The drag link of a small crawler's steering is an M1.4 threaded rod, 22 mm long, with one of these pieces at each end. Turning them sets the steering straight.

- Each piece holds a steel ball of 2.6 mm on a stud. The stud's shoulder is 1.9 mm from the ball's centre.
- The two balls are 29.5 mm apart, so the rod ends 3.8 mm from each ball's centre.
- The studs at the two ends point in different directions, about a quarter turn apart.
- Push and pull: up to 11 N, with the servo stalled at full lock.
- The joint must come off by hand for repair, in dust and damp.
- 40,000 a year.

Because the piece screws onto the rod, one shape serves both ends: each is simply turned until its eye faces its stud. It is moulded in nylon, which can stretch over a ball and take a formed thread.

The eye is 4 mm across and 1.4 mm thick, with a 2.65 mm spherical socket. Its mouths are 2.45 mm, so they stretch 6 % over the ball and then hold it with 0.05 mm of play. The ring beside the socket has about 2 mm² in all and sees under 6 MPa at 11 N.

The shank is 2.8 mm round and ends 7.4 mm from the ball. Its 1.1 mm bore starts at 3.4 mm, so the rod has 3.6 mm of thread and can still be screwed 0.4 mm further in. A cone leads from the thin eye to the shank.

The part in CadQuery (millimetres):

```python
"""Rod end."""

import math
import cadquery as cq

PILOT = 1.1
SOCKET_D = 2.65
SOCKET_MOUTH = 2.45
EYE_D = 4
EYE_T = 1.4
ROD_END_D = 2.8
ROD_END_FLOOR = 3.4
ROD_END_L = 7.4


def polar(radius, angle, centre=(0, 0)):
    return (centre[0] + radius * math.cos(math.radians(angle)), centre[1] + radius * math.sin(math.radians(angle)))


def add_eye(end, plane):
    """An eye that snaps over a ball stud, with a flat neck along the plane's x."""
    r, neck_x, neck_r = EYE_D / 2, 2.6, 0.85
    angle = math.degrees(math.acos((r - neck_r) / neck_x))
    eye = (
        cq.Workplane(plane)
        .moveTo(*polar(r, -angle))
        .lineTo(*polar(neck_r, -angle, (neck_x, 0)))
        .threePointArc((neck_x + neck_r, 0), polar(neck_r, angle, (neck_x, 0)))
        .lineTo(*polar(r, angle))
        .threePointArc((-r, 0), polar(r, -angle))
        .close()
        .moveTo(0, 0)
        .circle(SOCKET_MOUTH / 2)
        .extrude(EYE_T / 2, both=True)
        .cut(cq.Workplane(plane).sphere(SOCKET_D / 2))
    )
    return end.union(eye)


def make_rod_end():
    """Two of them on a threaded rod make the drag link."""
    r = ROD_END_D / 2
    end = (
        cq.Workplane("XY")
        .polyline([(2.5, 0), (2.5, 0.8), (3.2, r), (ROD_END_L, r), (ROD_END_L, 0)])
        .close()
        .revolve(360, (0, 0, 0), (1, 0, 0))
    )
    end = add_eye(end, "XZ")
    pilot = cq.Workplane("YZ").workplane(offset=ROD_END_FLOOR).circle(PILOT / 2).extrude(ROD_END_L)
    return end.cut(pilot)


result = make_rod_end()
```
